Each drive wheel of a powered wheelchair hangs on a sprung trailing arm, and we need the part that ends the arm's downward travel, 600 a year, for outdoor use. A rubber buffer 25 mm across comes down on it, its axis 43 mm out from the flat steel side wall of the battery bay; measured from that contact level, the arm passes 7 mm above and a tube along the wall has its top 16.5 mm below, while 27 mm behind the buffer's axis the wall turns outward into a flange. Ahead of that axis the arm, 11 to 19 mm out from the wall, reaches down past the contact level 27 mm away, and a window in the wall begins 30 mm away. The spring's preload and the hanging wheel press with about 350 N, and with 1 kN when the wheel drops off a step.

This is a short cantilever, so a flat plate welded to the wall is enough. I laser it from 6.35 mm S235 and paint it with the frame.

It reaches 59 mm from the wall, 16 mm past the buffer's axis, so the whole buffer lands on it. The end is 30 mm wide with rounded corners. The root widens to 42 mm, where the moment is greatest: 1,000 N × 43 mm over a section modulus of 282 mm³ gives 152 MPa. In 4.76 mm plate the same load would give 271 MPa, and S235 would yield.

The root runs 24 mm ahead of the buffer's axis but only 18 behind it. That leaves 9 mm to the flange for the weld. Ahead, the plate clears the arm by 4 mm, and 6 mm of wall remain before the window. Under the plate, 10 mm remain above the tube, so the main weld is laid from above.

CAD program (CadQuery, mm):

```python
"""Stop lug, left: x runs out from the wall, y to the rear from the buffer's axis, z up from the underside.

The buffer lands on the top face, z = 6.35. The right lug is the same part, turned over.
"""

import cadquery as cq

GAUGE_11 = 3.04
PLATE_6 = 6.35
BAY_X = 132
BAY_OUT = BAY_X + GAUGE_11
SPRING_AT = (178, 105)


lug = (
    cq.Workplane("XY")
    .polyline([(0, -24), (SPRING_AT[0] - BAY_OUT + 16, -15), (SPRING_AT[0] - BAY_OUT + 16, 15), (0, 18)])
    .close()
    .extrude(PLATE_6)
    .edges("|Z and >X")
    .fillet(10)
)

result = lug
```
